A motor's ground output shaft needs protection from knocks and rust until the customer fits a coupling. The cover must push on by hand, stay on in the carton and pull off without tools, over the fitted key.

From the tip, the shaft is 14 h6 (13.99 mm) for 30 mm and then steps up to 20 mm. The key is 5 mm wide, lies from 5 to 25 mm behind the tip, and its top is 9.0 mm from the shaft's axis. The last millimetre before the step lies inside a 34 mm recess in the motor's face. Nothing else limits the size. It is thrown away after use. One goes on each motor, 10,000 a year.

Soft, slippery and cheap to mould: LDPE suits a cover that has to stretch a little and then be discarded. It is a closed tube 31 mm long with a 1 mm end, so it covers the full 30 mm up to the step.

The grip comes from the draft. At the closed end the bore is 0.3 mm under the shaft, a stretch of 2 %. It opens by 0.8° a side, so only about the last 11 mm nearest the tip is tight. The cap starts easily and holds once it is home.

A ridge 6.9 mm wide makes room for the key, with about 1 mm of plastic over it; the round wall is about 1.4 mm. The 23 mm brim at the open end fits inside the recess, and the mould parts there.

The part in CadQuery (millimetres):

```python
"""Shaft cap. Built from its closed end toward its brim."""

import cadquery as cq

SHAFT_END_D = 13.99
KEY_W = 5
KEYWAY_DEPTH = 3
SHAFT_CAP_L, SHAFT_CAP_WALL, SHAFT_CAP_TIP_D, SHAFT_CAP_BRIM_D, SHAFT_CAP_DRAFT = 31, 1, 16.4, 23, 0.8
RIDGE_W, RIDGE_TOP, SHAFT_CAP_GRIP = 6.9, 10, 0.3


def keyed_circle(d, width, top):
    return (
        cq.Sketch()
        .circle(d / 2)
        .push([(0, top / 2)])
        .rect(width, top)
        .reset()
        .clean()
        .vertices(">Y")
        .fillet(0.3)
        .reset()
    )


key_top = SHAFT_END_D / 2 - KEYWAY_DEPTH + KEY_W
cap = (
    cq.Workplane("XY")
    .placeSketch(keyed_circle(SHAFT_CAP_TIP_D, RIDGE_W, RIDGE_TOP))
    .extrude(SHAFT_CAP_L, taper=-SHAFT_CAP_DRAFT)
)
brim = (
    cq.Workplane("XY")
    .workplane(offset=SHAFT_CAP_L - SHAFT_CAP_WALL)
    .circle(SHAFT_CAP_BRIM_D / 2)
    .extrude(SHAFT_CAP_WALL)
)
# Its closed end is stretched over the shaft
bore = (
    cq.Workplane("XY")
    .workplane(offset=SHAFT_CAP_WALL)
    .placeSketch(keyed_circle(SHAFT_END_D - SHAFT_CAP_GRIP, KEY_W, key_top))
    .extrude(SHAFT_CAP_L, taper=-SHAFT_CAP_DRAFT)
)

result = cap.union(brim).cut(bore)
```
